- A raised platform on a drone, for a satellite receiver and small radios that need open sky.
- It stands on four posts with M3 threads at (±114, ±73) from its centre, x across the craft.
- The receiver's mast stands in the middle, on four M3 holes at 20 x 20 mm.
- Radios are held by 20 mm straps, one on each side of the mast, about 65 mm out. Each strap wraps a radio some 60 mm deep in y.
- Total load 5 N, outdoors, with vibration from the rotors.
- It must not disturb reception.
- Yearly need: 200.

Reception rules out metal, and a conductive laminate would shade the radios from signals below. Phenolic laminate passes radio and routes cleanly from sheet.

With 5 N in the middle of the 228 mm between posts, a 2 mm sheet 170 deep sags about 1.6 mm (7 GPa, simply supported). That is acceptable for a receiver, though its mast will sway a little; vibration is to be tested.

The plate is 250 x 170, which puts 9.3 to 10.3 mm of material outside the holes of the post screws. Corners are rounded to 10 mm because hands work around them. Strap slots are 22 x 4, at x = ±65 and y = ±30, so that a 20 mm strap passes flat. All screw holes are 3.4 for M3.

The part in build123d (millimetres):

```python
"""Deck."""

from build123d import *

CLEAR = {2.5: 2.9, 3: 3.4, 4: 4.5}
DECK_W = 250
DECK_D = 170
DECK_T = 2
DECK_CORNER = 10
DECK_POSTS = [(x, y) for x in (-114, 114) for y in (-73, 73)]
MAST_HOLES = [(x, y) for x in (-10, 10) for y in (-10, 10)]  # foot of a satellite receiver's mast
DECK_SLOTS, DECK_SLOT = [(x, y) for x in (-65, 65) for y in (-30, 30)], (22, 4)  # straps for radios


def holes(size, places):
    with Locations(*places):
        Circle(CLEAR[size] / 2, mode=Mode.SUBTRACT)


with BuildPart() as deck:
    with BuildSketch():
        RectangleRounded(DECK_W, DECK_D, DECK_CORNER)
        holes(3, DECK_POSTS + MAST_HOLES)
        with Locations(*DECK_SLOTS):
            SlotOverall(*DECK_SLOT, mode=Mode.SUBTRACT)
    extrude(amount=DECK_T)

result = deck.part
```
